Each power unit of our swimming seabed crawler stands on two short cantilevers that stick inward from a lower frame rail. Please design the cantilever; we need four a year.

Datum: the rail's inner face, 200 high, at mid-height. The rail is 6061 box, and you weld to it. A floor plate lies 100 above the datum line, from 15 to 535 out from the rail, and is welded down. A separate 20 mm plate closes your free end. Nothing may reach further than 600, because the burying tool moves there.

Worst load: 12.5 kN down, 275 from the rail, when the vehicle is snatched out of the sea at 3 g. It works at down to 300 m. The vehicle has to lift itself off the seabed, so the beam should weigh next to nothing in water.

The load hardly matters: 12,500 x 275 / 787,000 mm³ is 4 MPa in a 200 square box with a 20 wall. The sea and the weight in water decide the section. Sealed, this box weighs 41 kg/m and displaces 41 kg/m, so it floats level.

At 300 m the sea presses on each wall with 3.0 MPa. A 25 haunch in every inside corner cuts the flat span to 110. With stiff haunches the wall then sees about 45 MPa of bending and 15 of squeeze, roughly half the yield that welding leaves in 6061-T6.

The beam is sawn to 550 from a haunched extrusion, so the floor ends 15 short of its tip. The 200 height brings its top up to the floor's underside. An M12 x 1.5 vent at mid-length lets gas out during welding, serves for the leak test, and is then plugged.

CAD program (build123d, mm):

```python
"""Stub beam. z runs out from the datum on the rail's inner face, and y points down: the vent lies in the underside, clear of the floor plate."""

import math
from functools import cache
from build123d import *

BEAM = 200
BEAM_WALL = 20
ALU = "aluminium 6061-T6"
GREY = "#5a5258 paint"
AFT = Vector(0, 1, 0)
SINKING = (Align.CENTER, Align.CENTER, Align.MAX)
PIECES = {}


def listed(maker, about):
    words = maker.__name__.split("_")[1:]
    name = " ".join(w.capitalize() if k == 0 or w[-1].isdigit() else w for k, w in enumerate(words))
    PIECES[name] = about if "bought" in about else {"folder": "_".join(words), **about}
    return cache(maker)


def made(material, finish, **more):
    return lambda maker: listed(maker, {"material": material, "finish": finish, **more})


def facing(origin, z_dir, x_dir=None):
    return Plane(origin=origin, x_dir=x_dir, z_dir=z_dir).location


def both(size, centre=0):
    return centre - size, centre + size


def oblong(u0, u1, v0, v1, radius=0):
    return [(u, v, radius) if radius else (u, v) for u, v in ((u0, v0), (u1, v0), (u1, v1), (u0, v1))]


def outline(corners, inset=0.0):
    """A sketch through corners (u, v) or (u, v, radius), drawn in by inset."""
    points = [c[:2] for c in corners]
    turn = sum(a[0] * b[1] - a[1] * b[0] for a, b in zip(points, points[1:] + points[:1]))
    with BuildSketch() as sketch:
        Polygon(*(points if turn > 0 else points[::-1]), align=None)
        for corner in corners:
            if len(corner) > 2:
                fillet(sketch.vertices().sort_by_distance((*corner[:2], 0))[0], corner[2])
        if inset:
            offset(amount=-inset, kind=Kind.INTERSECTION)
    return sketch.sketch


def chamfered(profile):
    """The points of a closed profile of corners (u, v) or (u, v, chamfer)."""
    points = []
    for before, corner, after in zip(profile[-1:] + profile[:-1], profile, profile[1:] + profile[:1]):
        if len(corner) == 2:
            points.append(corner)
            continue
        for other in (before, after):
            share = corner[2] / math.dist(corner[:2], other[:2])
            points.append((corner[0] + (other[0] - corner[0]) * share, corner[1] + (other[1] - corner[1]) * share))
    return points


def slab(corners, thickness, face=Location(), mode=Mode.ADD):
    extrude(face * outline(corners), thickness, mode=mode)


def holes(d, pattern, depth):
    with Locations(*pattern):
        Cylinder(d / 2, depth, align=SINKING, mode=Mode.SUBTRACT)


BEAM_OUTLINE, BEAM_HOLLOW = oblong(*both(BEAM / 2), *both(BEAM / 2), BEAM_WALL), chamfered(oblong(*both(BEAM / 2 - BEAM_WALL), *both(BEAM / 2 - BEAM_WALL), 25))
STUB_L = 550


def vent(length):
    return facing((0, BEAM / 2, length / 2), AFT)


def frame_member(length):
    """A length of the box section along z, with a tapped vent. After welding the member is leak-tested through the vent, which is then plugged."""
    with BuildPart() as piece:
        slab(BEAM_OUTLINE, length)
        slab(BEAM_HOLLOW, length, mode=Mode.SUBTRACT)
        holes(12, [vent(length)], BEAM_WALL)
    return piece.part


@made(ALU, GREY)
def make_stub_beam():
    return frame_member(STUB_L)


result = make_stub_beam()
```
